Dust and salt fog must not get into an instrument pod at its ends, where four rods pass out through the joint. Design the seal between the pod's body and its end plate.

- The joint is 120 mm square with 6 mm corner radii. Screwed down, the gap is 2 mm. The body's opening is 95 mm square, and its face backs the seal only outside this.
- A rib on the end plate, 90 mm square, passes through the middle.
- Four bosses, 7 mm across, cross the gap at (±52, 28) and (±28, -52) from the centre and set its width. The end plate's screws pass through them into the body.
- Four 4 mm rods cross it at (±27, 52.4) and (±52.5, -37.4), at 3.5° to 4.5° off square. They move a little lengthwise in the heat. Nothing else may touch them here.
- The end plate is slackened and tightened again at each service.
- Quantity: 10 a year.

The seal has to follow slanting rods and recover each time the end is slackened, so it is soft closed-cell foam. The sheet is 3 mm thick, and the 2 mm gap squeezes it by a third.

It is a flat ring, 120 mm square outside and 91 mm inside, which clears the rib by 0.5 mm all round. That leaves 14.5 mm of width for rods and bosses. The narrowest foam, between a boss and the inner edge, is 2.8 mm. The body's opening leaves the inner 2 mm of this unbacked, so only 0.8 mm is squeezed there, against 4.3 mm on the outer side of the boss. That 0.8 mm is too little to stop salt fog that creeps in along a screw, so each end screw needs a sealing washer under its head.

The rod holes are 3 mm for 4 mm rods, so the foam grips them and still gives when they move. The boss holes are 7.4 mm, so the bosses pass freely and meet the frame, not the foam.

Laser cutting makes all this from sheet without a die, which ten a year would not repay. A spare can be slit from its edge to each rod hole and fitted with the rods in place. A 4 mm rod spreads the slit at its 3 mm hole, so each slit must be glued shut round its rod with rubber contact adhesive before the end is tightened.

The part in CadQuery (millimetres):

```python
"""End gasket. It grips the keel rods. A spare is slit with a knife from its edge to each rod's hole."""

import math
import cadquery as cq

FRAME_ROD_D = 4
TRUSS_W = 54
POD_W = 120
POD_CORNER = 6
SKIN_HALF = 215
GASKET_T = 3
GASKET_GAP = 2
END_BOSS_D = 7
END_RIB_W = 90
UPPER_ROD, LOWER_ROD = (TRUSS_W / 2, 52), (52.5, -38)  # x, z
CRADLE_T = 10
UPPER_SLOPES, LOWER_SLOPES = (-1.3, 3.5), (-1.8, 4.5)  # degrees, inside the pod and at its ends; positive where the rods rise outward
END_SCREWS = [(s * x, z) for x, z in ((52, 28), (28, -52)) for s in (-1, 1)]
END_FRAME_Y = SKIN_HALF - CRADLE_T / 2
END_Y = SKIN_HALF + GASKET_GAP
POD_RODS = ((UPPER_ROD, UPPER_SLOPES), (LOWER_ROD, LOWER_SLOPES))


def tan(a):
    return math.tan(math.radians(a))


def rod_holes(y):
    """(x, z) of the four keel rods where they leave the pod, this far from its middle."""
    return [(s * x, z + (y - END_FRAME_Y) * tan(slopes[1])) for (x, z), slopes in POD_RODS for s in (-1, 1)]


window = (
    cq.Workplane("XY")
    .rect(END_RIB_W + 1, END_RIB_W + 1)
    .extrude(GASKET_T)
    .edges("|Z")
    .fillet(POD_CORNER + 0.5)
)

gasket = (
    cq.Workplane("XY")
    .rect(POD_W, POD_W)
    .extrude(GASKET_T)
    .edges("|Z")
    .fillet(POD_CORNER)
    .cut(window)
)
for places, d in ((rod_holes(END_Y), FRAME_ROD_D - 1), (END_SCREWS, END_BOSS_D + 0.4)):
    gasket = gasket.cut(cq.Workplane("XY").pushPoints(places).circle(d / 2).extrude(GASKET_T))

result = gasket
```
